- Middle piece of a universal joint at the foot of a motion platform's leg.
- Datum: the lower pin's axis, along x. The upper pin lies along y, 40 mm higher.
- Each 20 mm pin is held in two ears whose inner faces are 100 mm apart, centred on the block.
- Each pin runs in two combined needle bearings: cup 26 mm outside and 14 mm long, with a thrust race 35 mm across and 4 mm thick against the ear. A 0.3 mm shim fits at each ear; total end play is 0.06 mm.
- An O-ring of 2.5 mm cord round each race must be squeezed by about a fifth.
- Load: 12.3 kN push or pull along the leg. Swing: up to 60° about x and 50° about y.
- Indoors, dust and splashes.
- 240 a year.

With the pins 40 mm apart, two 40 mm square bars can lie crossed on each other, and each bore runs straight through. The block is milled in one piece from C45 and blackened; a joint between the bars would only add a place to work loose.

Each bore is 25.98 mm, a press fit for the cups, and is cut in one pass so that both bearings line up. It leaves 7 mm of wall.

The O-ring sets the gap at the ears: a fifth off 2.5 mm is 2.0 mm. So each bar is 95.94 mm long, and the races sink 2.3 mm into 35.2 mm seats.

With the leg square to the block, each bearing takes half the load, 6.15 kN. Swung 50° about y, the leg puts 9.42 kN along the lower bar, 40 mm above its axis, and this tips the block. Over bearings 77.3 mm apart that adds 4.87 kN to one of them, on top of 3.95 kN, its half of the load across the bar. These 8.8 kN act 18.7 mm outside the crossing. That gives 165 N m and about 20 MPa, or under 30 MPa with the end thrust; bearing room sets the size, not strength. The outer long edges have 7 mm chamfers.

The part in CadQuery (millimetres):

```python
"""Cross block."""

import cadquery as cq

LEAD_IN = 0.5
PIN_OFFSET = 40  # the fork pin lies this far above the bracket pin
PIN_D = 20
NEEDLE_D = 26
NEEDLE_SEAT = NEEDLE_D - 0.02
THRUST_D, THRUST_T, THRUST_SEAT, THRUST_SUNK = 35, 4, 35.2, 2.3  # its thrust race
JOINT_SHIM, END_PLAY = (PIN_D + 0.1, THRUST_D, 0.3), 0.06  # a shim at each ear, chosen from 0.1 to 0.5 thick to leave this end play
EAR_GAP = THRUST_T - THRUST_SUNK + JOINT_SHIM[2] + END_PLAY / 2
YOKE_IN = 50
CROSS_BAR, CROSS_HALF, CROSS_EDGE = PIN_OFFSET, YOKE_IN - EAR_GAP, 7
THRUST_LEAD = 0.3

# One end of the bore, as (x, radius): the thrust race's seat, then the needle seat, each with a lead-in
mouth = [
    (CROSS_HALF, 0),
    (CROSS_HALF, THRUST_SEAT / 2 + THRUST_LEAD),
    (CROSS_HALF - THRUST_LEAD, THRUST_SEAT / 2),
    (CROSS_HALF - THRUST_SUNK, THRUST_SEAT / 2),
    (CROSS_HALF - THRUST_SUNK, NEEDLE_SEAT / 2 + LEAD_IN),
    (CROSS_HALF - THRUST_SUNK - LEAD_IN, NEEDLE_SEAT / 2),
]
bore = (
    cq.Workplane("XY")
    .polyline(mouth + [(-x, r) for x, r in reversed(mouth)])
    .close()
    .revolve(360, (0, 0, 0), (1, 0, 0))
)

# The bracket pin's bar, along x
bar = (
    cq.Workplane("XY")
    .box(2 * CROSS_HALF, CROSS_BAR, CROSS_BAR)
    .edges("|X and <Z")
    .chamfer(CROSS_EDGE)
    .cut(bore)
)

# The fork pin's bar is the same one turned over, along y
cross = bar.union(bar.rotate((0, 0, 0), (1, 1, 0), 180).translate((0, 0, PIN_OFFSET)))

result = cross
```
